This pointer shows how far a mitre saw's arm is tilted, on a curved scale fixed to the hub in front of the arm. Measured from the M4 screw that holds it on the arm's rim, the arm ends 14.5 mm ahead, and its rim falls by 1° toward that end; the hub beyond lies 0.3 mm below the rim at the screw, and the scale, which stands 0.5 mm above the rim at the screw, starts at 27.5 mm, with marks 2.4 mm apart for every 3° that run from 28.5 to 32 mm, and to 34.5 mm at every 15°. It must not rub on the scale, has to stand out against grey and bare metal in dusty light, carries no load, and is needed 20,000 times a year.

The pointer carries nothing, so it can be a small moulding, and orange ABS gives the contrast without paint.

The foot is 12 mm wide, 20 mm long and 3.2 mm thick, with a 4.4 mm hole for the screw. It ends on the arm, 14 mm from the screw; a foot 1 mm longer would reach 0.5 mm past the arm and barely clear the hub. Ahead of it the underside steps up by 1.6 mm, which leaves a finger 1.6 mm thick. The foot lies on the sloping rim, so the finger drops by 32 × tan 1° = 0.56 mm at its tip, which is then 1.04 mm above the rim at the screw and about 0.5 mm above the scale. With a step of only 1 mm, the tip would rub on the scale by about 0.05 mm. One screw is enough: the pointer is turned about it to set zero and then clamped.

The finger tapers from 8 to 4 mm and ends 32 mm from the screw, where the short marks end. The 15° marks show 2.5 mm beyond it, so the user can centre the tip on them. The blunt tip is wider than one 3° division. It is sturdy, but the reading between the long marks is coarse.

The model, in FreeCAD:

```python
"""Bevel pointer."""

import math

import FreeCAD as App
import Part
from FreeCAD import Vector

DRAFT = 1

Z = Vector(0, 0, 1)
slope = math.tan(math.radians(DRAFT))

r_top = 6 - 3.2 * slope
section = Part.makePolygon([
    Vector(0, -6, 0),
    Vector(0, 6, 0),
    Vector(0, r_top, 3.2),
    Vector(0, -r_top, 3.2),
    Vector(0, -6, 0),
])
middle = Part.Face(section).extrude(Vector(8, 0, 0))
end = Part.makeCone(6, r_top, 3.2, Vector(0, 0, 0), Z, 180)
left = end.rotated(Vector(0, 0, 0), Z, 90)
right = end.rotated(Vector(0, 0, 0), Z, -90)
right.translate(Vector(8, 0, 0))  # ends on the arm, short of the hub
body = middle.multiFuse([left, right]).removeSplitter()
rim = [e for e in body.Edges if all(v.Z > 3.19 for v in e.Vertexes)]
body = body.makeFillet(0.6, rim)

# the long sides run from (8, 4) to (32, 2), mirrored about the X axis
angle = math.atan2(24, 2)  # direction of the long side's normal
corner_x = 32 - 1
corner_y = 4 - (corner_x - 8) / 12 - 1 / math.sin(angle)


def outline(r, z):
    """Pointer outline at height z, less the round corners of radius r."""
    half = [
        (8, 4 - (1 - r) / math.sin(angle)),
        (corner_x + r * math.cos(angle), corner_y + r * math.sin(angle)),
        (corner_x, corner_y),
        (corner_x + r, corner_y),
    ]
    return [Vector(x, y, z) for x, y in half] + [
        Vector(x, -y, z) for x, y in reversed(half)
    ]


z_low = 1.6  # clears the scale, though the rim slopes
r_tip = 1 - (3.2 - z_low) * slope
low = outline(1, z_low)
high = outline(r_tip, 3.2)

faces = [Part.Face(Part.makePolygon(pts + pts[:1])) for pts in (low, high)]
for i in range(len(low)):
    a, b, c, d = low[i - 1], low[i], high[i], high[i - 1]
    faces.append(Part.Face(Part.makePolygon([a, b, c, d, a])))
pointer = Part.makeSolid(Part.makeShell(faces))

sweep = math.degrees(angle)
upper = Part.makeCone(
    1, r_tip, 3.2 - z_low, Vector(corner_x, corner_y, z_low), Z, sweep
)
lower = Part.makeCone(
    1, r_tip, 3.2 - z_low, Vector(corner_x, -corner_y, z_low), Z, sweep
).rotated(Vector(corner_x, -corner_y, z_low), Z, -sweep)
pointer = pointer.multiFuse([upper, lower]).removeSplitter()

bore = Part.makeCylinder(2.2, 4)

result = body.fuse(pointer).cut(bore).removeSplitter()
Part.show(result)
```
